The last actuator on each finger of an exercise glove needs an anchor on the fingertip, through which it pushes and pulls.

All sizes are from the cloth's surface under the actuator's end plane, x toward the fingertip.

- The actuator's axis is 13 mm above the cloth. Its 8.5 mm neck arrives from behind.
- A closing cap, 11.4 mm in diameter, is fixed against the anchor's front. It has a centring lip of 10.3 mm, 0.4 mm long, into which the neck goes.
- The fingertip's cloth ends in a half circle, 21 mm ahead on the shortest tip. The anchor is glued to it.
- A soft pad goes over the base. It has an 8 mm wide channel, which ends at x = 15.2, and a 3.4 mm stud at x = 7.5.
- Loads on the axis: 17 N backward in a spasm, 16 N forward at each stroke.
- No sharp corner may work through the cloth.
- Exposed to sweat. 100,000 a year, five to a product.

A single upright leg on a flat foot is enough, since only one actuator ends here. Stainless 304 strip, 1 mm thick, stands up to sweat and bends cleanly. At 100,000 a year a progressive die makes it complete.

The ring is 13.4 mm outside with a 10.4 mm hole. The cap's lip drops in with 0.1 mm of play, and the cap's rim finds a flat land to be glued to. The spasm bends the leg most at its foot: 17 N × 12.5 mm over 8 × 1²/6 mm³ gives 159 MPa. I therefore keep the full 8 mm width there and narrow to 6 mm only higher up.

The base runs 15 mm forward to spread that moment over the cloth, and still stops 6 mm short of the end of the shortest tip. A 3 mm hole halfway along grips the pad's stud. The two free corners are rounded to 1.5 mm so that they don't cut into the cloth as the fingertip flexes.

The part in build123d (millimetres):

```python
"""Tip bracket."""

import math
from build123d import *

RING_HEIGHT = 13  # axis of the bellows above the cloth
RING_D, RING_HOLE_D = 13.4, 10.4
STRIP = 1  # stainless strip of the brackets, and its inner bend radius; 17 N on a tip ring gives 160 MPa
BRACKET_WIDTH, BRACKET_CORNER, LEG_WIDTH, LEG_FOOT = 8, 1.5, 6, 3
TIP_LENGTH = 15
STUD_D = 3  # hole in each bracket's base for the stud of its pad
LEG_TOP = RING_HEIGHT - math.sqrt(RING_D**2 - LEG_WIDTH**2) / 2
length = TIP_LENGTH
rings = 1

top, middle = RING_HEIGHT + RING_D, STRIP / 2
with BuildPart() as part:
    with BuildSketch(Plane.XZ):
        with BuildLine():
            FilletPolyline((0, top), (0, middle), (length, middle), *[(length, top)] * (rings - 1), radius=STRIP + middle)
        trace(line_width=STRIP)
    extrude(amount=RING_D, both=True)
    with BuildSketch(Plane.YZ):
        side = [(BRACKET_WIDTH / 2, -1), (BRACKET_WIDTH / 2, LEG_FOOT), (LEG_WIDTH / 2, LEG_TOP)]
        Polygon(*side, *[(-y, z) for y, z in side[::-1]], align=None)
        with Locations((0, RING_HEIGHT)):
            Circle(RING_D / 2)
            Circle(RING_HOLE_D / 2, mode=Mode.SUBTRACT)
    extrude(amount=2 * length, both=True, mode=Mode.INTERSECT)
    with Locations((length / 2, 0, 0)):
        Hole(STUD_D / 2)
    if rings == 1:
        fillet(part.edges().filter_by(Axis.Z).group_by(Axis.X)[-1], BRACKET_CORNER)

result = part.part
```
